A steel sleeve with an M22 × 1 thread passes through a 2 mm aluminium web in a pneumatic tool changer, and this part holds it there. Measured from the web's rear face, the thread ends at 3.6 mm, where a piston comes to rest against the sleeve and must touch nothing else. The hole in the web is 22.2 mm across. The room around is 27 mm across, and air at up to 0.7 MPa enters it from the side, 2.3 mm behind the web, and must reach the piston. The locked tool pulls on the sleeve with up to 1,300 N. Tightening is to 10 N m, and the only access is from the rear, through a 30 mm bore. Yearly need: 1,500.

A hexagon is no use here: even one that filled the 27 mm room would be 23.4 mm across flats, with 0.7 mm of wall over the thread and no space for a socket around it. So I cut four slots, 3 mm wide and 1 mm deep, into the rear face for a castle socket. The nut is turned from stainless 303 bar, with bearing face and thread made in one chucking so that they are square to each other.

At 3.4 mm high it stays 0.2 mm short of the sleeve's end, so the piston lands on the sleeve and air can spread across its face. At 25.4 mm outside it leaves a 0.8 mm gap all round for that air.

Inside its 0.3 mm chamfer the nut bears on the web from 22.2 to 24.8 mm, about 96 mm². Tightening to 10 N m gives roughly 10 / (0.2 × 0.022) = 2,300 N. With the tool's 1,300 N added, that is 38 MPa, low for hard aluminium.

CAD program (CadQuery, mm):

```python
"""Sleeve nut. Origin: middle of the face that bears on the web.."""

import cadquery as cq

EDGE = 0.3
SLEEVE_THREAD = 22
NUT_D = 25.4
NUT_H = 3.4
NUT_SLOT_W = 3
NUT_SLOT_DEPTH = 1

nut = (
    cq.Workplane("XY")
    .circle(NUT_D / 2)
    .extrude(-NUT_H)
    .edges("%CIRCLE")
    .chamfer(EDGE)
    .faces(">Z")
    .workplane()
    .hole(SLEEVE_THREAD)
)

# for a castle socket
slot = (
    cq.Workplane("XY", origin=(0, 0, -NUT_H))
    .rect(2 * NUT_D, NUT_SLOT_W)
    .extrude(NUT_SLOT_DEPTH)
)
nut = nut.cut(slot).cut(slot.rotate((0, 0, 0), (0, 0, 1), 90))

result = nut
```
